This is the housing of a car's twin-tube shock absorber. Heights are from its lower end.

- Lower end: closed by a cap with a 45.7 mm plug, 6 mm long, and a 50 mm shoulder.
- Outside: the neck of a spring seat, with a 50.4 mm bore, sits from 179 to 194.5 mm and pushes down with up to 7.9 kN.
- Inside, near the top: a rod guide (230.5 to 246.5 mm) and on it a seal washer (to 250.5 mm), both 46.85 mm across. An O-ring at their joint seals against the housing. The washer's upper edge has a 2.25 mm radius.
- The housing must hold the washer down against 8.7 kN and leave 38 mm open above it.
- A plastic cap with a 50.1 mm bore snaps on over the top. Its underside lies 1.5 mm above the washer, and its inner bead, 9.6 to 13 mm below that underside, is 49.1 mm across.
- Gas pressure up to 1 MPa; road salt.
- 200,000 a year.

The seat's bore and the cap's shoulder call for a 50 mm outside. I take stock S355 tube with a 2 mm wall, which welds well and is ductile enough to roll. Its 46 mm bore takes the plug with 0.3 mm of play.

From 228 mm up, the mouth is turned out to 47 mm. That centres guide and washer and gives the O-ring a clean surface. It also thins the wall to 1.5 mm, which lets the end be rolled inward once everything is inside. The rim has the washer's own 2.25 mm radius inside and reaches in to 38 mm. Its hold at 8.7 kN is to be pull tested.

A groove 4 mm wide and 0.5 mm deep, 11 mm below the top, takes the cap's bead. It leaves the thinnest wall, 1 mm: 8,700 N over 151 mm² is 58 MPa. The tube is painted, with the rim masked until it has been rolled.

The part in OpenSCAD (millimetres):

```openscad
/*
Outer tube, drawn from its lower end up. With its rim rolled in or, if straight is set to a length, as the blank of that length.
TUBE_Z and TUBE_TOP are the heights of its ends in the whole shock absorber.
*/

$fn = 96;

TUBE_D = 50;
TUBE_Z = 63;
TUBE_WALL = 2;
TUBE_TOP = 315;
MOUTH_Z = 228;  // the mouth is bored for the guide
RIM_T = 1.5;    // rolled rim
RIM_BORE = 38;
RIM_R = 1.5 * RIM_T;
LEAD_H = 0.4;   // 15 degree lead-in for the O-ring, in the end of the blank
LEAD_L = 1.5;
SNAP_AT = 11;
SNAP_W = 4;
SNAP_H = 0.5;
TUBE_BORE = TUBE_D - 2 * TUBE_WALL;
MOUTH_D = TUBE_D - 2 * RIM_T;

straight = undef;

r = TUBE_D / 2;
top = TUBE_TOP - TUBE_Z;
mouth = MOUTH_D / 2;
rim = RIM_BORE / 2;
bend = RIM_R + RIM_T;  // outer radius of the rolled rim

// points of an arc about c, from angle a to angle b
function arc(c, radius, a, b, n = 24) =
    [for (i = [0:n]) c + radius * [cos(a + (b - a) * i / n), sin(a + (b - a) * i / n)]];

blank_end = [
    [r, straight ? straight : top],
    [mouth + LEAD_H, straight ? straight : top],
    [mouth, (straight ? straight : top) - LEAD_L]
];

rolled_end = concat(
    arc([r - bend, top - bend], bend, 0, 90),
    [
        [rim, top],
        [rim, top - RIM_T + LEAD_H],
        [rim + LEAD_L, top - RIM_T]
    ],
    arc([r - bend, top - bend], RIM_R, 90, 0)
);

module profile() {
    polygon(concat(
        [
            [TUBE_BORE / 2, MOUTH_Z],
            [TUBE_BORE / 2, 0],
            [r, 0]
        ],
        straight ? blank_end : rolled_end,
        [[mouth, MOUTH_Z]]
    ));
}

// groove for the bumper cap
module groove() {
    translate([r, top - SNAP_AT])
        square([2 * SNAP_H, SNAP_W], center = true);
}

rotate_extrude()
    difference() {
        profile();
        groove();
    }
```
